- Job: join two thin box tubes at a right-angled frame corner of a drone, and take the bolts of a rotor arm's hinge.
- Side tube: 30 wide, 56 high, 2 mm wall. Cross tube: 65 wide, 56 high, 2 mm wall. It butts on the side tube's inner face, flush with its end; the side tube's inner wall is open over the last 63 mm, with 15 mm corner radii.
- Datum: side tube's end and mid-height. Hinge bolts M6, each in an 8 mm ring dowel, enter from outside at 44.6 / -3.6, 36.0 / 18.8, 27.3 / -14.5 and 15.9 / 15.3 mm.
- An 18 mm cable hole at 55.2 / 13.3 leads into the cross tube. It is lined with a bush, whose 15 mm bore must stay open.
- Vertical M5 bolts, from the end / from the outer face: 7 / 15, 7 / 45, 41 / 45.
- The hinge brings 158 N m about the side tube's axis and 108 N m in the plane of its flange.
- Wet, with fertiliser. 2,000 a year.

The hinge bolts all run one way, so the block can be an extrusion along them, with the screw ports already in its section. Milling it from solid would waste most of the metal. I saw 64 mm lengths of 6061-T6, which reach through the side tube and 36 mm into the cross tube.

The main part is a closed box 45 mm wide with 2.2 mm walls and four 11.5 mm ports on webs. It laps 0.8 mm over the cable hole's edge, but stays 0.7 mm clear of the bush's bore. Two 4 mm ledges, top and bottom, carry on for 15 mm and bridge the cable way, so the tubes' inner walls share the twist. Slots 10 mm wide in them clear the rounded corners of the side tube's window.

The height is faced to 51.6 mm, which leaves 0.2 mm a side for epoxy. The in-plane 108 N m puts about 1.7 kN on the outermost dowel. Its seat, 3 mm deep, sees about 80 MPa. The faces are anodised for bonding.

CAD program (CadQuery, mm):

```python
"""Corner block right, mirrored from the left one. The rail is the side tube, the beam the cross tube.
The origin is the middle of the frame: the right side tube ends at x = 262, with its outer face at y = -168 and its mid-height at z = 0."""

from math import atan2, cos, degrees, hypot, radians, sin
import cadquery as cq

RAIL_L, RAIL_W, RAIL_H, BOX_WALL, BOX_R = 524, 30, 56, 2, 1.5
FRAME_HALF = 168
RAIL_IN = FRAME_HALF - RAIL_W
BLOCK_X0, BLOCK_L, BLOCK_WALL, BLOCK_WEB, BLOCK_PORT, BLOCK_LEAD = 215, 64, 2.2, 1.8, 11.5, 1
BLOCK_PLAY, BLOCK_STOCK = 0.2, 0.4             # a side: the block is faced to size, and epoxy fills the play that the tubes' scatter needs
LEDGE_X, LEDGE_T, LEDGE_SLOT_W, LEDGE_SLOT_END = 200, 4, 10, 213   # the block's ledges bridge the cable way, so the tubes' inner walls can pass on the frame's twist
TIE_BOLTS = [(255, -153), (255, -123), (221, -123)]
HINGE_X, HINGE_Z, HINGE_TWIST = 218, 9, 21
HINGE_BOLTS = [(4, -12), (4, 12), (24, -16), (24, 16)]
DOWEL_IN = 3
DOWEL_FIT = 7.97
SIDES = (-1, 1)

BLOCK_X1, BLOCK_HALF = RAIL_L / 2 - BOX_WALL, RAIL_H / 2 - BOX_WALL - BLOCK_PLAY   # the beam's outer wall locates on the block
BLOCK_Y, LEDGE_SLOT_Y, PORT_DEPTH = FRAME_HALF - BOX_WALL, RAIL_IN + BOX_WALL / 2, 19


def polar(r, angle):
    return cq.Vector(r * cos(radians(angle)), r * sin(radians(angle)))


def on_flange(s, w):
    """x and z on the rail of a point of the front hinge flange."""
    p = cq.Vector(HINGE_X, HINGE_Z) + polar(s, -HINGE_TWIST) + polar(w, 90 - HINGE_TWIST)
    return p.x, p.y


def outer_face(x=0, z=0):
    """A workplane on the block's outer face, with its normal out of the block."""
    return cq.Workplane("XZ", origin=(x, -BLOCK_Y, z))


def patch(x0, x1, z0, z1, radius):
    """A bar with rounded corners, as long as the block."""
    return (
        outer_face((x0 + x1) / 2, (z0 + z1) / 2)
        .rect(x1 - x0, z1 - z0)
        .extrude(-BLOCK_L)
        .edges("|Y")
        .fillet(radius)
    )


def web(a, b):
    length = hypot(b[0] - a[0], b[1] - a[1])
    angle = degrees(atan2(b[1] - a[1], b[0] - a[0]))
    return (
        outer_face((a[0] + b[0]) / 2, (a[1] + b[1]) / 2)
        .slot2D(length + BLOCK_WEB, BLOCK_WEB, angle)
        .extrude(-BLOCK_L)
    )


def block_extrusion(ports):
    """Extrusion that fills the corner: a closed box that is bonded into rail and beam and clamped by the tie bolts, with four screw ports on webs"""
    low_in, _, low_out, high_out = ports
    z = BLOCK_HALF - BLOCK_WALL / 2
    body = (
        patch(LEDGE_X, BLOCK_X1, -BLOCK_HALF - BLOCK_STOCK, BLOCK_HALF + BLOCK_STOCK, BOX_R)
        .cut(patch(0, BLOCK_X0, LEDGE_T - BLOCK_HALF, BLOCK_HALF - LEDGE_T, BOX_R))
        .cut(patch(BLOCK_X0 + BLOCK_WALL, BLOCK_X1 - BLOCK_WALL, BLOCK_WALL - BLOCK_HALF, BLOCK_HALF - BLOCK_WALL, 0.5))
    )
    for a, b in [(low_out, (low_out[0], -z)), (high_out, (high_out[0], z)), (low_out, high_out), (low_in, low_out)]:
        body = body.union(web(a, b))
    return (
        body
        .union(outer_face().pushPoints(ports).circle(BLOCK_PORT / 2).extrude(-BLOCK_L))
        .cut(outer_face().pushPoints(ports).circle(2.5).extrude(-BLOCK_L))
    )


ports = [on_flange(*p) for p in HINGE_BOLTS]

side = (
    cq.Workplane("YZ", origin=(0, BLOCK_L / 2 - BLOCK_Y, 0))
    .rect(BLOCK_L, 2 * BLOCK_HALF)
    .extrude(RAIL_L)
    .edges("|X")
    .chamfer(BLOCK_LEAD)
)
block = block_extrusion(ports).intersect(side)

for up in SIDES:   # the ledges straddle the rail's inner wall
    block = block.cut(
        cq.Workplane("XY", origin=(LEDGE_X, -LEDGE_SLOT_Y, up * BLOCK_HALF))
        .slot2D(2 * (LEDGE_SLOT_END - LEDGE_X), LEDGE_SLOT_W)
        .extrude(2 * LEDGE_T, both=True)
    )

result = (
    block
    .copyWorkplane(outer_face())
    .pushPoints(ports)
    .hole(6, PORT_DEPTH)
    .copyWorkplane(outer_face())
    .pushPoints(ports)
    .cskHole(DOWEL_FIT, DOWEL_FIT + 2 * 0.3, 90, DOWEL_IN)
    .copyWorkplane(cq.Workplane("XY", origin=(0, 0, RAIL_H / 2)))
    .pushPoints(TIE_BOLTS)
    .hole(5.5)
)
```
